On a small tracked robot, the gripping arm stands on a panel that slopes at 50° between the two side walls. Design that panel. The datum is the middle of its lower edge, on the outer face; "up" means up the slope, and left and right are the robot's own. The panel faces forward, so seen on its outer face they are swapped.

- The walls' inner faces are 137 mm apart. M3 screws enter through each at 11 and 32 mm up, 11.7 mm under the outer face. Nuts can't be held from inside.
- The arm's foot is centred 21 mm up and 23.25 mm to the left. It bears on 25 mm up the slope by 47.5 mm across.
- Its four M3 screws sit 18 mm to each side of that centre, and 8 mm above and below it.
- A stiffening plate lies under the foot, on the panel's inner face. It is 2 mm aluminium, 36 mm up the slope by 65 mm across, and reaches from 2.75 mm right of the middle to 62.25 mm left of it.
- The moment about the cross axis is 1.1 N m held, and about 3 N m if the arm jams.
- Length up the slope: 45 mm at most.
- Yearly need: 1,000.

The arm's moment has to reach the side walls, so the panel gets a 17 mm flange down each side along its whole 42.5 mm length. Each flange holds two clinch nuts, 11.7 mm under the face, where the walls' screws arrive.

It is 5052-H32, 1.5 mm, laser cut and folded. The sheet can be this thin because a separate plate backs it under the foot.

The foot's holes are 3.2 mm, close on an M3 screw, because they locate the arm. Under the foot the sheet is left whole. Three slots of 31, 40 and 31 mm are cut only on the right half. They begin 2 mm right of the middle, while the foot's flat ends 0.5 mm right of it, so no slot weakens the bearing area. The upper edge has a shallow notch, 70 mm wide and 3 mm deep.

The model, in CadQuery:

```python
"""Arm slope. The origin is the brief's datum; x runs up the slope, y to the robot's right, z out of the outer face."""

import cadquery as cq

SIDES = (-1, 1)  # along y: left, right
SHEET = 1.5  # blue hull sheet; every inside bend radius is one thickness
FOLD = 2 * SHEET
M3_CLOSE = 3.2
CLINCH_HOLE = 4.2
SLOT = 3.4  # mounting slots take M3
HULL_HALF = 70
INSIDE = HULL_HALF - SHEET
SLOPE_LENGTH = 42.5
SLOPE_SCREWS, SLOPE_DROP, SLOPE_SLOT_PITCH, SLOPE_NOTCH = (11, 32), 11.7, 11, (70, 3)
SLOPE_SLOTS, SLOPE_SLOT_END = (33, 42, 33), 2  # from the middle to their right ends; they end at the arm's foot, which stands on whole sheet
ARM_Y = 23.25
BASE_SEAT = 21
BASE_SCREWS = [(0, s * 18) for s in SIDES] + [(i * 8, 0) for i in SIDES]  # the pair across the shoulder's axis


def block(half, top, bottom, radius):
    """A block along the slope, with its upper long edges rounded."""
    return (
        cq.Workplane("XY", origin=(0, 0, bottom))
        .box(SLOPE_LENGTH, 2 * half, top - bottom, centered=(False, True, False))
        .edges("|X and >Z")
        .fillet(radius)
    )


# The cross panel and both its side flanges
slope = (
    block(INSIDE, 0, -17, FOLD)
    .cut(block(INSIDE - SHEET, -SHEET, -20, SHEET))
    .edges("|Y and <Z")
    .fillet(2)
)

# Holes for the flanges' clinch nuts
slope = slope.cut(
    cq.Workplane("XZ")
    .pushPoints([(x, -SLOPE_DROP) for x in SLOPE_SCREWS])
    .circle(CLINCH_HOLE / 2)
    .extrude(HULL_HALF, both=True)
)

for k, reach in enumerate(SLOPE_SLOTS, -1):
    slope = slope.cut(
        cq.Workplane("XY")
        .center(BASE_SEAT + k * SLOPE_SLOT_PITCH, (reach + SLOPE_SLOT_END) / 2)
        .slot2D(reach - SLOPE_SLOT_END, SLOT, 90)
        .extrude(-SHEET)
    )

slope = slope.cut(
    cq.Workplane("XY", origin=(SLOPE_LENGTH, 0, 0))
    .box(2 * SLOPE_NOTCH[1], SLOPE_NOTCH[0], 4 * SHEET)
    .edges("|Z")
    .fillet(2)
)

slope = slope.cut(
    cq.Workplane("XY")
    .pushPoints([(BASE_SEAT + x, y - ARM_Y) for x, y in BASE_SCREWS])
    .circle(M3_CLOSE / 2)
    .extrude(-SHEET)
)

result = slope
```
